Operators in cleanroom gloves open a wafer dryer's chamber door by this pull.

- The door is 20 mm thick and hinged on the right. The pull belongs on its left edge, level with the window's centre.
- Seat: a recess in that edge, 3 mm deep, with a flat 148 mm long over the door's full thickness.
- Screw holes: two, tapped M4 in the polypropylene door and 21 mm deep from the recess's floor, midway through the door's thickness, 40 mm above and below the window's centre.
- The front panel begins 3.5 mm outside the door's edge. A 2.5 mm release key is pushed through this gap beside the pull, so nothing may stand out into it.
- The window's opening begins 78 mm in from the edge and must stay in full view.
- Fingers need at least 18 mm between grip and door.
- Someone may pull at a locked door with 200 N.
- Splashes of deionized water; frequent wiping.
- Yearly need: 120.

One fold in 3 mm stainless sheet makes the whole pull. It is laser-cut and bent, which needs no special tool, and 304 stands the water and the wiping.

The sheet fills the 3 mm recess and ends flush with the door's edge. Its two M4 screws are countersunk for the same reason: a raised head would block the key's gap.

The leg rises 22 mm above the door's face, then turns 20 mm toward the window. This leaves 19 mm under the lip for gloved fingers, which hook in from the window side. The lip covers nothing of the view, as it ends 58 mm short of the opening.

Bare laser-cut edges and corners would cut gloves and fingers in a hard pull. The lip's two free corners are therefore cut to a radius of 5 mm, and the edges of both sheet faces are rounded to 1 mm, round the lip and down the leg to its foot. They are ground on the flat blank, before the fold.

With 200 N at the lip's tip, the lever to the middle of the leg is 18.5 mm. Across the countersinks 130 mm of width remains, so the stress there is 200 x 18.5 / (130 x 3² / 6) = 19 MPa, far below the steel's yield point of about 200 MPa.

The model, in FreeCAD:

```python
"""Handle. A pull let into the door's edge, with its lip turned toward the window.

The origin is in the door's front face, at the window's centre;
x points right, y up and z toward the operator.
"""

import FreeCAD as App
import Part
from FreeCAD import Vector

PX = Vector(1, 0, 0)
SIDES = (-1, 1)

CLEAR = {3: 3.4, 4: 4.5, 5: 5.5, 6: 6.6, 8: 9}
SINK_RATIO = 2.24
DOOR_HALF = 175.5
DOOR_T = 20
HANDLE, HANDLE_T = (20, 148, 22), 3
LIP_CORNER_R, EDGE_R = 5, 1  # for gloved fingers
HANDLE_SCREWS = [Vector(-DOOR_HALF, s * 40, -DOOR_T / 2) for s in SIDES]


def countersink(shape, places, way, size, depth):
    """For ISO 10642 heads."""
    hole, sink = CLEAR[size] / 2, SINK_RATIO * size / 2
    for place in places:
        shape = shape.cut(Part.makeCylinder(hole, depth, place, way))
        # At 90 degrees the sink is as deep as its radius shrinks
        shape = shape.cut(Part.makeCone(sink, hole, sink - hole, place, way))
    return shape


def round_corner(shape, x, z, radius):
    """Round the edge that runs along y through x, z."""
    edges = [
        e for e in shape.Edges
        if all(abs(v.X - x) < 1e-4 and abs(v.Z - z) < 1e-4 for v in e.Vertexes)
    ]
    return shape.makeFillet(radius, edges)


lip, length, high = HANDLE
t = HANDLE_T
left, right = -DOOR_HALF, lip - DOOR_HALF
low = 1 - DOOR_T

corners = [
    (left, low),
    (left, high),
    (right, high),
    (right, high - t),
    (left + t, high - t),
    (left + t, low),
]
points = [Vector(x, -length / 2, z) for x, z in corners]
section = Part.Face(Part.makePolygon(points + points[:1]))
part = section.extrude(Vector(0, length, 0))

# Bent at an inner radius of t
part = round_corner(part, left, high, 2 * t)
part = round_corner(part, left + t, high - t, t)

# The lip's two free corners
free = [
    e for e in part.Edges
    if abs(e.CenterOfMass.x - right) < 1e-4
    and abs(abs(e.CenterOfMass.y) - length / 2) < 1e-4
]
part = part.makeFillet(LIP_CORNER_R, free)

# A fillet follows tangent edges: each goes round the lip and down the leg
part = round_corner(part, right, high, EDGE_R)
part = round_corner(part, right, high - t, EDGE_R)

part = countersink(part, HANDLE_SCREWS, PX, 4, HANDLE_T)

result = part
Part.show(result)
```
